While a robot carries two plastic crates end to end, a small air cylinder presses down where they meet, to steady them. Design the foot on its rod.

The rod is vertical and centred over the joint between the crates. Each crate's rim is 12 mm wide there and the gap between them is 2 mm, so the foot has to cover 26 mm across the joint, with some margin for crates that sit off centre. The rod ends in an M8 thread, 20 mm long, and a 4 mm lock nut goes on above the foot. The rod's end must not touch the crates.

The cylinder pushes with up to 188 N, at up to 300 mm/s. The rims must not be marked. Two per robot, 20 a year, in a dry hall.

The foot strikes plastic rims thousands of times, so it should be softer than steel and slide without scuffing. Acetal does that and holds a thread well enough for 188 N. For twenty a year it is turned from bar and tapped.

The disc is 44 mm across, which covers both rims with 9 mm to spare on either side. Over the two rims the push comes to roughly 0.2 MPa, too little to mark them. The disc is 6 mm thick at its rim and runs up in a short cone to an 18 mm boss.

The total height is 18 mm. With the 4 mm nut, the 20 mm thread then ends 2 mm inside the foot's face, so the steel never meets a crate. The M8 thread runs right through, so there is no blind bottom to tap.

The part in CadQuery (millimetres):

```python
"""Pusher pad."""

import cadquery as cq

PAD_D = 44
PAD_T = 18

PAD_PROFILE = [(PAD_D / 2, 0), (PAD_D / 2, 6), (9, 8), (9, PAD_T)]

pad = (
    cq.Workplane("XZ")
    .polyline([(0, 0), *PAD_PROFILE, (0, PAD_T)])
    .close()
    .revolve(360, (0, 0, 0), (0, 1, 0))
    .cut(cq.Workplane("XY").circle(8 / 2).extrude(PAD_T))
)

result = pad
```
